Cables run through the hollow input shaft of a robot's gear. The shaft turns at up to 4,000 rpm and would wear through them in hours. Design a lining that turns with the slow output instead.

Take the output face as zero, plus toward the driven link. The fast shaft has a 36 mm bore and runs from -79 to +2. The output's own pilot ends at +3 and is open to 45 mm. The link has a recess of 53.4 mm, 5.1 mm deep, then a bore of 32.92 mm up to +14, where the lining is to be held. It must not work loose either way along the axis. The bundle is up to 17.3 mm thick, and at one of the two places a rubber grip is pressed into the lining's mouth. Cables leave both ends at a slant. Some gear warmth, no coolant. Two per robot, 600 a year.

The lining must miss a fast steel shaft by little, and do no harm if it ever touches. Acetal slides well, machines cleanly and has no hard edge for the cables. At 600 a year I turn it, with the thin end on a centre.

The tube is 33 mm outside and 29 mm inside. That leaves 1.5 mm all round to the shaft, a 2 mm wall, and ample room for a 17.3 mm bundle with its rubber grip. It runs from -83 to +15, so it stands out 4 mm past the shaft's end and 1 mm past the link, and the cables never meet a metal edge. Both ends are chamfered inside and out.

It is 0.08 mm larger than the link's bore and is pressed in. Acetal creeps, so I don't trust the press fit alone. A collar of 53 mm, from +3 to +5, lies in the link's recess and is shut in by the output's pilot, with 0.1 mm of play. It clears the shaft's end by 1 mm.

The model, in FreeCAD:

```python
"""Large guide tube."""

import FreeCAD as App
import Part
from FreeCAD import Vector

HEIGHT = 45
SHAFT = 45
SEAT = 17
GUIDE_TUBE = (33, 29)  # takes the cables through: outside, bore
PILOT_HEIGHT = 3
COLLAR = 2
BELT_WIDTH = 12
HUB_WEB = 14  # under the output screws


def spin(profile):
    """Revolves a profile of (radius, height) about Z."""
    points = [Vector(r, 0, z) for r, z in profile]
    face = Part.Face(Part.makePolygon(points + points[:1]))
    return face.revolve(Vector(0, 0, 0), Vector(0, 0, 1), 360)


def guide_profile(end, web):
    """Turns with the output, and lines the link's web; its collar lies between the two. z = 0 on the output face."""
    outer, inner = (d / 2 for d in GUIDE_TUBE)
    collar = (SHAFT + 8) / 2
    top, low, edge = PILOT_HEIGHT + COLLAR, end - HEIGHT, 0.3 * (outer - inner)
    return [(inner, low + edge), (inner + edge, low), (outer - edge, low), (outer, low + edge), (outer, PILOT_HEIGHT),
            (collar, PILOT_HEIGHT), (collar, top), (outer, top),
            (outer, web + 1 - edge), (outer - edge, web + 1), (inner + edge, web + 1), (inner, web + 1 - edge)]


teeth_top = -SEAT - 3
teeth_low = teeth_top - BELT_WIDTH - 2

guide = spin(guide_profile(teeth_low - 4, HUB_WEB))

result = guide
Part.show(result)
```
